Job: pass the swivel motor's torque to the input sleeve of a hollow reducer in a robot's base. Take the sleeve's top face as zero height.

The sleeve offers a 100 mm face, a pilot of 71.97 mm standing 6 mm high, and six M6 threads on an 88 mm circle. The motor's pinion has 25 teeth of module 2 at 20°, runs 107 mm from the axis, and covers −1 to 17 mm in height. The gear room is 176 mm across and its roof is at 20 mm.

The reducer's ratio is 36.75, and the swivel peaks at 1,800 N m and 197°/s. Play counts: the pair may have 0.08 mm at the flanks, which is already 0.046 mm at the robot's full reach.

It runs in grease, reversing all day. Quantity: 400 a year.

A centre distance of 107 mm with 25 teeth of module 2 leaves 82 teeth, 168 mm over the tips. That clears the room by 4 mm all round.

The reducer loses about a fifth, so the gear sees 1,800 / (36.75 × 0.8) = 61 N m at peak, or 61 / 0.082 = 745 N at the teeth, at about 1,200 rpm. The load is modest, but the play isn't. So I use 16MnCr5, turned, hobbed and case-hardened, and then grind flanks and bore, which removes the distortion from hardening. Each gear of the pair gives up 0.04 mm of tooth thickness.

The toothed rim is 16 mm wide and lies inside the pinion's 18 mm. Inside the rim the web drops to 9 mm. The M6 heads then end at 15 mm, below the rim's top and clear of the roof. The 72 mm bore centres on the sleeve's pilot, and its chamfer helps it on.

The part in CadQuery (millimetres):

```python
"""Centre gear."""

import math
import cadquery as cq

LEAD = 0.6  # lead-in chamfers
CLEARANCE = {3: 3.4, 4: 4.5, 5: 5.5, 6: 6.6, 8: 9, 10: 11, 12: 13.5}

MODULE = 2
TEETH = 82
BACKLASH = 0.04
R = MODULE * TEETH / 2
TIP = R + MODULE
ROOT = R - MODULE * 1.25

J1_SERVO_ANGLE = 116
J1_WHEEL_WIDTH = 16
J1_WHEEL_WEB = 9
J1_WHEEL_ANGLE = J1_SERVO_ANGLE + 180 / TEETH
J1_WHEEL_BORE = 72
J1_WHEEL_OPENING = [(0, 0), (J1_WHEEL_BORE / 2 + LEAD, 0), (J1_WHEEL_BORE / 2, LEAD), (J1_WHEEL_BORE / 2, J1_WHEEL_WEB),
                    (ROOT - 12 - J1_WHEEL_WIDTH + J1_WHEEL_WEB, J1_WHEEL_WEB), (ROOT - 12, J1_WHEEL_WIDTH), (0, J1_WHEEL_WIDTH)]


def polar(r, degrees):
    return r * math.cos(math.radians(degrees)), r * math.sin(math.radians(degrees))


def half(radius):
    """Half the angle that a tooth fills at that radius, for a pressure angle of 20 degrees."""
    pressure = math.radians(20)
    base = R * math.cos(pressure)
    roll = math.acos(base / max(radius, base))
    thick = MODULE * math.pi / 2 - BACKLASH
    return math.degrees(thick / 2 / R + math.tan(pressure) - pressure - math.tan(roll) + roll)


def sketch():
    """The outline, with a tooth on +x."""
    wire = cq.Workplane("XY").moveTo(*polar(ROOT, -half(ROOT)))
    for k in range(TEETH):
        a = 360 * k / TEETH
        if k:
            wire = wire.lineTo(*polar(ROOT, a - half(ROOT)))
        wire = (
            wire.threePointArc(polar(R, a - half(R)), polar(TIP, a - half(TIP)))
            .lineTo(*polar(TIP, a + half(TIP)))
            .threePointArc(polar(R, a + half(R)), polar(ROOT, a + half(ROOT)))
        )
    return wire.close()


opening = cq.Workplane("XZ").polyline(J1_WHEEL_OPENING).close().revolve(360, (0, 0), (0, 1))

screw_holes = (
    cq.Workplane("XY")
    .polarArray(88 / 2, -J1_WHEEL_ANGLE, 360, 6)
    .circle(CLEARANCE[6] / 2)
    .extrude(J1_WHEEL_WEB)
)

gear = sketch().extrude(J1_WHEEL_WIDTH).cut(opening).cut(screw_holes)

result = gear
```
